Bolted to each end of a rail carriage's steel body, this part lifts 8 mm balls off the rail and guides the outside of their half turn, from 18.5 to 33.5 mm off centre, at heights of 17.5 and 28 mm above the rail's seat and 2.5 m/s. From the same datum, its M6 screws sit 34 mm out and 39.5 mm up, at 8.5 mm counterbores 2.5 mm deep in the body; a soft plate 3 mm thick between it and the body forms the inside of the turns and takes grease at 51 mm height. In front it holds a rubber wiper 3.5 mm thick and 52 mm wide under a flat plate, and it needs M6 grease ports to the front and both sides. Two ball retainers end in tenons 1.7 mm square that reach 5 mm past the body, 14.9 mm out and 22.75 mm up, and need sockets here. Under each side a lipped sealing strip runs through to the wiper, from 18.2 to 34.5 mm out and 9.7 to 11.7 mm up, with a dovetail 7 mm wide at 26 mm out. The rail's head is 37 mm wide and 34.2 mm high, the table lies at 60 mm, and 40,000 are needed a year.

Curved ball tracks, ports and seats in one piece point to a moulding; glass-filled polyamide is stiff enough to hold the turns in line. Each turn is a half-round groove open toward the body, so it leaves the mould along the pull. Two side cores form the side ports, and all three ports are tapped.

- **Thickness:** the turns reach 11.75 mm deep, and the wiper's seat and the groove for its rim take 5 mm from the front. At 18 mm thick, a wall of about 1.25 mm is left between them.
- **Scoops:** they stand in the rail's grooves and end in blunt lands, which stand up to the balls better than a feather edge.
- **Spigots:** 8.4 mm across and 2 mm long, they line the turns up with the steel.
- **Gallery:** 4 mm wide, it joins the three ports.
- **Pockets:** cored from both faces to avoid thick sections.

CAD program (CadQuery, mm):

```python
"""End piece.

X runs across from the rail's middle, Y up from the rail's seat, and Z outward from the body's end face.
In the names below, _Y means a place across and _Z a height.
"""

import math
import cadquery as cq

DRAFT = 0.6
BALL_D = 8  # graded a few microns over for preload; drawn at size
ROW_Y = 18.5
ROW_Z = (17.5, 28)
MID_Z = sum(ROW_Z) / 2
CONTACT_ANGLE = 45  # O arrangement
GROOVE_R = 4.15  # 0.52 x ball: about 64 kN dynamic and 110 kN static on the steel rail (ISO 14728)
GROOVE_SHIFT = (GROOVE_R - BALL_D / 2) * math.sin(math.radians(CONTACT_ANGLE))
RAIL_GROOVES = [(ROW_Y + GROOVE_SHIFT, z - way * GROOVE_SHIFT) for z, way in zip(ROW_Z, (-1, 1))]
RETURN_D = 8.5
TURN_R = 7.5
TURN_Y = ROW_Y + TURN_R
RETURN_Y = TURN_Y + TURN_R
RAIL_H, RAIL_CHAMFER = 34.2, 1.5
WAIST_Y = 12.5
BODY_L = 102.5
UNDERSIDE = 9.7
FLANK_Y = 42
CHANNEL_Y = 18.9
SCREW_Y, SCREW_Z = 34, 39.5
SCREWS = [(-SCREW_Y, SCREW_Z), (SCREW_Y, SCREW_Z)]
SHANK_HOLE = 6.5
SPIGOT_D, SPIGOT_L = 8.4, 2
END_Y, END_TOP, END_T, END_R = 40.5, 58, 18, 0.6
WALL = 2
RAIL_GAP = 0.6
WINDOW_H, WINDOW_DEPTH = 10, 6
PORT_D, PORT_Z, PORT_DEPTH = 6, 44, 8.5  # M6
PORT_THREAD, PORT_CORE, PORT_FLOOR = 7, 5, 1.5
SIDE_PORT_Z, SIDE_PORT_AT, SIDE_PORT_MOUTH = 51, 8, 7.5
PLUG_L = 8
FEED_D = 2.5  # through a port's floor
GALLERY_Y, GALLERY_W, GALLERY_DEPTH = END_Y - PORT_DEPTH - PORT_FLOOR, 4, 14.3  # joins the three ports
CORE_Y, CORE_Z, CORE_DEPTH = ((1, 12), (14, 22.5), (24.8, 27.2)), (37.3, 45.3), 11.5  # the ribs between them back the soft plate where its sealing ridge presses on the steel
UNDER_SCREW = ((35.3, 38.3), (32.9, 35))  # cored pocket
OVER_SCREW, OVER_SCREW_DEPTH = ((32.5, 37.5), (46.3, 51.6)), 5  # cored pocket behind the front plate
SCOOP_TIP, SCOOP_FLANK, SCOOP_SLANT = 5.8, 1.5, 30  # the land's depth on a row's centre line, its edge toward the waist, its slope
HEEL_Y, HEEL_DEPTH = 20.8, 4.6
RIDGE_CORE_Y, RIDGE_CORE_D = 37.3, 2.5
CORNER_CORE, CORNER_CORE_D = (32.9, 45.6), 2
LEG_CORE_Y, LEG_CORE_Z, LEG_CORE_FLOOR = ((14, 23.5), (28, 37.5)), (14, 32.5), 8
PLATE_T, PLATE_PLAY = 3, 0.1
PLATE_BAR_Y, PLATE_BAR_Z = 37, (44.3, 56.3)
PLATE_LEG_Y = (20.5, 29)
SPOOL_Y = 19.2
SPOOL_Z = (12, 33.6)
RETAINER_L = BODY_L - 0.6
TENON_W, TENON_L, TENON_Y, TENON_PLAY = 1.7, 5, 14.9, 0.2
STRIP_Z = (UNDERSIDE, 10.7, 11.8)
LIP_ROOM = 1.8  # the groove's chamfer behind the sealing strip's lip
STRIP_Y, STRIP_PLAY, DOVETAIL_W, DOVETAIL_ANGLE = 34.5, 0.2, 8, 45
WIPER_SEAT = 3.6
WIPER_Y = 26
RIM_W = 1.2
RIM_PRESS = 0.1
RIM_GROOVE = 1.4
BOSS_D = 12


def band(ys, zs):
    """A rectangle between two places across and two heights."""
    return cq.Sketch().push([(sum(ys) / 2, sum(zs) / 2)]).rect(ys[1] - ys[0], zs[1] - zs[0]).reset()


def both_sides(points):
    """A half outline, followed by its mirror image."""
    return [*points, *[(-y, z) for y, z in reversed(points)]]


def rail_outline(gap):
    """The part of the steel rail that stands in the carriage, with a gap all round."""
    (y, low), (_, high) = RAIL_GROOVES
    root = y - GROOVE_R
    slope = root - WAIST_Y
    mouth = math.sqrt(GROOVE_R**2 - GROOVE_SHIFT**2)
    bend = GROOVE_R * math.sin(math.radians(45))
    return (
        cq.Workplane()
        .moveTo(-ROW_Y, 0)
        .lineTo(ROW_Y, 0)
        .lineTo(ROW_Y, low - mouth)
        .threePointArc((y - bend, low - bend), (root, low))
        .lineTo(WAIST_Y, low + slope)
        .lineTo(WAIST_Y, high - slope)
        .lineTo(root, high)
        .threePointArc((y - bend, high + bend), (ROW_Y, high + mouth))
        .lineTo(ROW_Y, RAIL_H - RAIL_CHAMFER)
        .lineTo(ROW_Y - RAIL_CHAMFER, RAIL_H)
        .lineTo(RAIL_CHAMFER - ROW_Y, RAIL_H)
        .lineTo(-ROW_Y, RAIL_H - RAIL_CHAMFER)
        .lineTo(-ROW_Y, high + mouth)
        .threePointArc((bend - y, high + bend), (-root, high))
        .lineTo(-WAIST_Y, high - slope)
        .lineTo(-WAIST_Y, low + slope)
        .lineTo(-root, low)
        .threePointArc((bend - y, low - bend), (-ROW_Y, low - mouth))
        .close()
        .offset2D(gap)
    )


def strip_groove():
    foot = CHANNEL_Y + LIP_ROOM
    undercut = (STRIP_Z[2] - STRIP_Z[1]) / math.tan(math.radians(DOVETAIL_ANGLE))
    flank = [(DOVETAIL_W / 2 - undercut, STRIP_Z[1]), (DOVETAIL_W / 2, STRIP_Z[2])]
    return [
        (foot, STRIP_Z[1]),
        (ROW_Y, STRIP_Z[1] + foot - ROW_Y),
        (ROW_Y, 0),
        (STRIP_Y, 0),
        (STRIP_Y, STRIP_Z[1]),
        *[(TURN_Y + y, z) for y, z in both_sides(flank)],
    ]


def distributor_outline():
    leg, (low, high) = PLATE_LEG_Y[1], PLATE_BAR_Z
    corner = 0.8
    return both_sides(
        [
            (leg, SPOOL_Z[1] - 0.5),
            (leg, low - corner),
            (leg + corner, low),
            (PLATE_BAR_Y - corner, low),
            (PLATE_BAR_Y, low + corner),
            (PLATE_BAR_Y, high - corner),
            (PLATE_BAR_Y - corner, high),
        ]
    )


def gallery_outline():
    """Across between the side ports, and down to the front port."""
    r = GALLERY_W / 2
    end_y = GALLERY_Y - r
    low, high = SIDE_PORT_Z - r, SIDE_PORT_Z + r
    return (
        cq.Workplane()
        .moveTo(-r, PORT_Z)
        .threePointArc((0, PORT_Z - r), (r, PORT_Z))
        .lineTo(r, low - 1)
        .tangentArcPoint((1, 1))
        .lineTo(end_y, low)
        .threePointArc((GALLERY_Y, SIDE_PORT_Z), (end_y, high))
        .lineTo(-end_y, high)
        .threePointArc((-GALLERY_Y, SIDE_PORT_Z), (-end_y, low))
        .lineTo(-r - 1, low)
        .tangentArcPoint((1, -1))
        .close()
    )


def outer_turns(wall=0):
    """The room of all four ball turns, or the shell of that wall round it."""
    high = SPOOL_Z[1] + PLATE_PLAY
    cone = TURN_R * math.tan(math.radians(2))  # the ends are coned for draft
    section = (
        cq.Sketch()
        .polygon([(TURN_Y, 0), (RETURN_Y, cone), (RETURN_Y, high - cone), (TURN_Y, high), (TURN_Y, 0)])
        .push([(RETURN_Y, z) for z in ROW_Z])
        .circle(RETURN_D / 2 + wall)
        .reset()
        .clean()
    )
    return cq.Workplane().placeSketch(section).revolve(180, (TURN_Y, 0), (TURN_Y, -1)).mirror("YZ", union=True)


def scoop_lands():
    """What is cut from the four scoops, so that each ends bluntly and lifts the ball along its flank before its tip."""
    row = ROW_Z[0]
    reach = SPOOL_Y + PLATE_PLAY
    beyond = (
        cq.Workplane(origin=(0, row, SCOOP_TIP))
        .transformed(rotate=(-SCOOP_SLANT, 0, 0))
        .rect(2 * END_Y, 2 * END_Y)
        .extrude(END_T)
    )
    lands = (
        cq.Workplane()
        .placeSketch(band((-reach, reach), (SPOOL_Z[0], row + SCOOP_FLANK)))
        .extrude(END_T, taper=DRAFT)
        .cut(beyond)
        .mirror("XZ", (0, MID_Z, 0), union=True)
    )
    for zs in ((0, row), (ROW_Z[1], SPOOL_Z[1])):  # the walls beside the inner turns end in lands too
        lands = lands.union(cq.Workplane().placeSketch(band((-HEEL_Y, HEEL_Y), zs)).extrude(HEEL_DEPTH, taper=DRAFT))
    return lands


def end_blank():
    return (
        cq.Workplane()
        .placeSketch(band((-END_Y, END_Y), (UNDERSIDE, END_TOP)))
        .extrude(END_T, taper=DRAFT)
        .edges("not <Z")
        .fillet(END_R)
    )


def leg_cores():
    """Pockets behind the front plate that leave an even wall over the turns."""
    rail = rail_outline(RAIL_GAP + WALL).val()
    return (
        cq.Workplane(origin=(0, 0, END_T))
        .placeSketch(*[band(ys, LEG_CORE_Z).face(rail, mode="s") for ys in LEG_CORE_Y])
        .extrude(LEG_CORE_FLOOR - END_T, taper=DRAFT)
        .mirror("YZ", union=True)
        .cut(outer_turns(WALL))
    )


def wiper_outline(depth, growth):
    """The wiper's edge at a depth behind the front, moved outward."""
    r, boss = 1.5, BOSS_D / 2
    y = math.sqrt((boss + r) ** 2 - r**2)
    touch_y, touch_z = y * boss / (boss + r), PORT_Z - r * boss / (boss + r)
    return (
        cq.Workplane(origin=(0, 0, END_T - depth))
        .moveTo(-WIPER_Y, 0)
        .lineTo(WIPER_Y, 0)
        .lineTo(WIPER_Y, PORT_Z - r)
        .tangentArcPoint((-r, r))
        .lineTo(y, PORT_Z)
        .tangentArcPoint((touch_y, touch_z), relative=False)
        .threePointArc((0, PORT_Z - boss), (-touch_y, touch_z))
        .tangentArcPoint((-y, PORT_Z), relative=False)
        .lineTo(r - WIPER_Y, PORT_Z)
        .tangentArcPoint((-r, -r))
        .close()
        .offset2D(growth)
    )


back = cq.Workplane()
front = cq.Workplane(origin=(0, 0, END_T))

end = end_blank().cut(rail_outline(RAIL_GAP).extrude(END_T, taper=DRAFT))
strips = back.polyline(strip_groove()).close().offset2D(STRIP_PLAY, "intersection").extrude(END_T, taper=DRAFT)
end = end.cut(strips.mirror("YZ", union=True))

# Body side: the turns run out in scoops that stand in the rail's grooves
end = end.cut(outer_turns()).cut(scoop_lands())
end = end.cut(
    back.polyline(distributor_outline()).close().offset2D(PLATE_PLAY, "intersection").extrude(PLATE_T, taper=DRAFT)
)
for ys in CORE_Y:
    core = (
        band(ys, CORE_Z)
        .vertices()
        .fillet(1)
        .reset()
        .push([(0, PORT_Z)])
        .circle(BOSS_D / 2 - 0.5, mode="s")
        .reset()
    )
    end = end.cut(back.placeSketch(core).extrude(CORE_DEPTH, taper=DRAFT).mirror("YZ", union=True))
end = end.cut(
    back.placeSketch(band(*UNDER_SCREW).vertices().fillet(0.5).reset())
    .extrude(END_T - WINDOW_DEPTH - WALL, taper=DRAFT)
    .mirror("YZ", union=True)
)
end = end.cut(
    back.pushPoints(both_sides([(RIDGE_CORE_Y, MID_Z)])).circle(RIDGE_CORE_D / 2).extrude(LEG_CORE_FLOOR - WALL)
)
end = end.cut(back.pushPoints(both_sides([CORNER_CORE])).circle(CORNER_CORE_D / 2).extrude(END_T / 2))
# sockets for the retainers
end = end.cut(
    back.pushPoints(both_sides([(TENON_Y, MID_Z)]))
    .rect(TENON_W + TENON_PLAY, TENON_W + TENON_PLAY)
    .extrude(TENON_L + (BODY_L - RETAINER_L) / 2, taper=DRAFT)
)
# spigots line the turns up with the steel
end = end.union(back.pushPoints(SCREWS).circle(SPIGOT_D / 2).extrude(-SPIGOT_L).edges("<Z").chamfer(0.3))

# Grease gallery; it is shallower behind the front port
end = end.cut(gallery_outline().extrude(END_T - PORT_DEPTH - PORT_FLOOR, taper=DRAFT))
boss = back.moveTo(0, PORT_Z).circle(BOSS_D / 2).extrude(GALLERY_DEPTH, taper=-DRAFT)
end = end.cut(
    back.moveTo(0, SIDE_PORT_Z).slot2D(2 * GALLERY_Y, GALLERY_W).extrude(GALLERY_DEPTH, taper=DRAFT).cut(boss)
)

# Front: wiper seat with its groove, screw windows
end = end.cut(leg_cores())
end = end.cut(
    front.placeSketch(band(*OVER_SCREW).vertices().fillet(0.5).reset())
    .extrude(-OVER_SCREW_DEPTH, taper=DRAFT)
    .mirror("YZ", union=True)
)
end = end.cut(wiper_outline(0, 0.4).extrude(-WIPER_SEAT, taper=DRAFT))
end = end.cut(
    wiper_outline(WIPER_SEAT, -RIM_PRESS)
    .extrude(-RIM_GROOVE)
    .cut(wiper_outline(WIPER_SEAT, RIM_PRESS - RIM_W).extrude(-RIM_GROOVE))
)
end = end.cut(
    front.placeSketch(band((SCREW_Y - WINDOW_H / 2, FLANK_Y), (SCREW_Z - WINDOW_H / 2, SCREW_Z + WINDOW_H / 2)))
    .extrude(-WINDOW_DEPTH, taper=DRAFT)
    .mirror("YZ", union=True)
)
end = end.cut(
    cq.Workplane(origin=(0, 0, END_T - WINDOW_DEPTH))
    .pushPoints(SCREWS)
    .circle(SHANK_HOLE / 2)
    .extrude(-END_T, taper=DRAFT)
)

# lubrication ports, M6
port = (
    cq.Workplane()
    .circle(PORT_D / 2)
    .extrude(-PORT_THREAD)
    .union(cq.Workplane().circle(PORT_CORE / 2).extrude(-PORT_DEPTH))
    .union(cq.Workplane().circle(FEED_D / 2).extrude(-PORT_DEPTH - 2 * PORT_FLOOR))
)
side_port = (
    port.union(cq.Workplane().circle(SIDE_PORT_MOUTH / 2).extrude(PLUG_L - PORT_DEPTH))
    .rotate((0, 0, 0), (0, 1, 0), 90)
    .translate((END_Y, SIDE_PORT_Z, SIDE_PORT_AT))
)
end = end.cut(port.translate((0, PORT_Z, END_T))).cut(side_port).cut(side_port.mirror("YZ"))

result = end
```
